Inside the sealed head of a pool robot we need ballast of at least 0.35 kg, low down, because the head's air wants to float it. The same piece must back the head's plastic floor, which is 2.5 mm thick and gets 0.3 bar from below at 3 m depth. It also passes 7 W from the motor mount standing on it into that floor.

Datum: the floor's upper face and the head's axis. The wall round the floor has a radius of 70.1 mm. Keep clear of these bosses: six of 9.2 mm at radius 64.5, angles 30°, 90° and so on; four of 6.6 mm at x ±14, y ±29; one of 17.5 mm in the middle. Screw pilots for 2.9 mm screws are at radius 61, angles ±65 and ±135°. The mount's plate is 6.5 mm above the floor, and its foot can be made to suit. Under the plate hang the heads of the motor's two screws, 5.5 mm wide, at x 0, y ±12.5; they reach down to 3.6 mm above the floor. The room stays dry. 40,000 a year.

Ballast, stiffness and heat flow in a low space all call for steel. The room is dry, so mild steel with zinc plating does, and a flat blank can be stamped in one strip tool.

The disc has a radius of 69.5 mm and is 4 mm thick, which weighs about 0.42 kg and leaves 2.5 mm under the mount's plate. Under 0.3 bar a plain disc of this size sees 1.24 x 0.03 x (70/4)² = 11 MPa. Even doubled at the centre hole that is far below the steel's yield.

The middle has a 33 mm hole. It clears not only the boss but also the heads of the motor's screws, which reach 15.3 mm out from the axis and 0.4 mm below the disc's top. The four small bosses pass through 7.8 mm holes, and the six outer ones sit in notches 10.6 mm wide that open through the rim. Both have 1.2 to 1.4 mm more than the bosses, so the disc drops in without fitting. Four 4 mm holes take the screws that hold it flat on the floor, where it backs the plastic and passes on the heat.

CAD program (build123d, mm):

```python
"""Head weight."""

import math
from build123d import *

def polar(radius, degrees):
    return radius * math.cos(math.radians(degrees)), radius * math.sin(math.radians(degrees))


SIDES = (1, -1)
QUARTERS = [(i, j) for i in SIDES for j in SIDES]
BOSS_D = 6.4
SHELL_SCREWS = [polar(64.5, a) for a in range(30, 360, 60)]
PLATE_BOSS_D = 9.2
HEAD_WEIGHT_R, HEAD_WEIGHT_T, HEAD_WEIGHT_EYE_D = 69.5, 4, 33  # takes the dry room's lift off the swivel, and backs its floor against 3 m of water
HEAD_WEIGHT_SCREWS, HEAD_WEIGHT_HOLE_D, HEAD_WEIGHT_ROOM = [polar(61, a) for a in (-135, -65, 65, 135)], 4, 1.4
MOUNT_SCREWS = [(i * 14, j * 29) for i, j in QUARTERS]
CUT = Mode.SUBTRACT


def head_weight_notches():
    """From each of the shell's screws out through the rim."""
    return [(spot, (spot[0] * 1.06, spot[1] * 1.06)) for spot in SHELL_SCREWS]


with BuildPart() as weight:
    with BuildSketch():
        Circle(HEAD_WEIGHT_R)
        Circle(HEAD_WEIGHT_EYE_D / 2, mode=CUT)
        with Locations(*MOUNT_SCREWS):
            Circle((BOSS_D + HEAD_WEIGHT_ROOM) / 2, mode=CUT)
        with Locations(*HEAD_WEIGHT_SCREWS):
            Circle(HEAD_WEIGHT_HOLE_D / 2, mode=CUT)
        for start, end in head_weight_notches():
            SlotArc(Edge.make_line(start, end), PLATE_BOSS_D + HEAD_WEIGHT_ROOM, mode=CUT)
    extrude(amount=HEAD_WEIGHT_T)

result = weight.part
```
